- The job: line the inside of a wafer box's lid and press softly on the top separator disc when the box shuts.
- Datum: the lid's inner face, measured toward the base.
- The lid's recess is 2.5 mm deep. Its flat floor is 113.7 mm square, inside 0.6 mm corner fillets.
- With no wafers in the box, the top disc (100.5 mm across) lies 3.0 mm from the datum. It should then just be touched.
- A fixed pocket wall ends 3.5 mm from the datum and must not be pressed.
- Four wafers raise the push to between 6 and 10 N.
- The pad must stay in the lid at any angle, shed little and dissipate static, at -20 to 60 °C.
- 20,000 are needed each year.

A flat cushion that must also let charge spread suits conductive polyethylene foam sheet, cut on a steel-rule die. The shape is a plain square with 1.5 mm corners, so the sheet's own thickness does the rest.

That thickness is 3 mm. It brings the face exactly to the top disc of an empty stack, so every wafer added becomes squeeze. It also leaves 0.5 mm to the pocket wall, so the lid's push goes into the stack alone.

The width is 113.5 mm, just inside the flat floor. A wider pad would ride up on the fillets and buckle. Clear transfer tape on the back holds it in the lid.

The part in CadQuery (millimetres):

```python
"""Lid pad."""

import cadquery as cq

inner_r = 1.5
pad_w = 113.5  # lies flat between the floor's fillets
lid_pad_t = 3  # the five discs just fill the shut box, so each wafer adds its thickness to their squeeze
size = pad_w
thickness = lid_pad_t

result = (
    cq.Workplane("XY")
    .rect(size, size)
    .extrude(thickness)
    .edges("|Z")
    .fillet(inner_r)
)
```
